A welding table is levelled by a screwed foot in each leg. This part is the thread in the leg's lower end.

- The foot's spindle is M24 × 3. At full height it still reaches 45 mm above the part's lower face, and at least 24 mm of thread must be engaged.
- An M24 lock nut, 36 across flats, is jammed against the part from below.
- The part is welded into an S235 end plate, 8 thick with a 38 mm hole, that closes a tube 72 wide inside. It is put in from below.
- The leg's load, 8.5 kN, presses the end plate down onto it. The weld should not have to carry this.
- The thread must be usable after welding.
- 800 a year.

Round and threaded, it is a bar-turning job, in S235 to weld to the plate.

A collar 44 in diameter and 4 thick stays below the end plate and takes the load in bearing. The ring between 38 and 44 is 386 mm², so the pressure is 8,500 / 386 ≈ 22 N/mm². The same collar gives the lock nut, 41.6 across its corners, a full seat.

The shank is 37.2, a loose fit in the 38 mm hole, and leaves 6.6 mm of wall outside the thread. The part is 30 long. After the 0.5 mm chamfer at the mouth, 29.5 mm of thread remains, more than the 24 asked for, and the spindle still fills it at full height.

The thread is tapped after welding, so heat cannot distort it. The shank's upper edge is broken by 0.5.

The model, in build123d:

```python
"""Threaded boss. Its collar carries the end plate and seats the lock nut."""

from build123d import *

EDGE_BREAK = 0.5
BOSS_D, BOSS_L, BOSS_PLAY = 38, 30, 0.8
COLLAR_D, COLLAR_T = 44, 4
MOUTH = 0.5  # chamfer at tapped holes
THREAD_D = 24
UP = (Align.CENTER, Align.CENTER, Align.MIN)

with BuildPart() as boss:
    Cylinder(COLLAR_D / 2, COLLAR_T, align=UP)
    Cylinder((BOSS_D - BOSS_PLAY) / 2, BOSS_L, align=UP)
    chamfer(edges().sort_by(Axis.Z)[-1], EDGE_BREAK)
    with Locations(-Plane.XY):
        CounterSinkHole(THREAD_D / 2, THREAD_D / 2 + MOUTH, counter_sink_angle=90)

result = boss.part
```
